Background: on an aircraft tug, a small hydraulic cylinder swings an arm that holds the nose tyre down. The cylinder pushes on a pair of these parts, fixed side by side on the arm's shaft.

- The shaft's steel hub is 55 mm in diameter and 47 mm long.
- The cylinder's rod eye is 16 mm wide and turns on a 12 mm pin, 52 mm from the shaft's axis. The eye lies between the two parts, which stand 17 mm apart.
- The cylinder pushes with up to 6.4 kN, shared by the pair.
- Both pin holes of a pair must line up.
- It is greased and exposed to rain.
- Four for each tug, 160 a year.

Each crank takes 3.2 kN. It is a flat tab of 10 mm S355, cut by laser and welded to the hub. Two of them with the 17 mm gap take 37 of the hub's 47 mm, which leaves room for the outer welds.

The end towards the shaft is cut to the hub's 27.5 mm radius, so the tab sits snugly against it for welding. At this load it needs no full ring around the hub.

The tab tapers from about 37 mm at the hub to 28 mm at the tip, as the bending falls towards the pin. At the hub, 3.2 kN × 24.5 mm = 78 N m gives 34 MPa. The finished 12 mm hole presses on its pin with 27 MPa and has 8 mm of metal beyond it. The tip's corners are rounded to 12 mm.

The holes are reamed in line after welding, because weld shrinkage would otherwise bind the pin. Cut at their finished 12 mm, they would leave the reamer nothing to cut. So the laser cuts them to 11 mm, as the program draws them; after welding, both are drilled to 11.8 mm and reamed to 12 mm in one setting.

CAD program (build123d, mm):

```python
"""Crank."""

from build123d import *

HOLD_ROLLER_D = 55
CRANK_R = 52
CRANK_T = 10
CRANK_PIN_D = 12
REAMING = 1  # the pin hole is cut this much smaller, then drilled and reamed in line after welding


def outline(*corners):
    """A closed outline through corners (x, y) or (x, y, radius)."""
    with BuildSketch() as sketch:
        Polygon(*[c[:2] for c in corners], align=None)
        for x, y, radius in [c for c in corners if len(c) == 3]:
            fillet(sketch.vertices().sort_by_distance((x, y, 0))[0], radius)
    return sketch.sketch


def holes(d, *points):
    with Locations(*points):
        Circle(d / 2, mode=Mode.SUBTRACT)


with BuildPart() as crank:
    with BuildSketch():
        add(outline((0, -22), (CRANK_R + 14, -14, 12), (CRANK_R + 14, 14, 12), (0, 22)))
        holes(HOLD_ROLLER_D, (0, 0))
        holes(CRANK_PIN_D - REAMING, (CRANK_R, 0))
    extrude(amount=CRANK_T)

result = crank.part
```
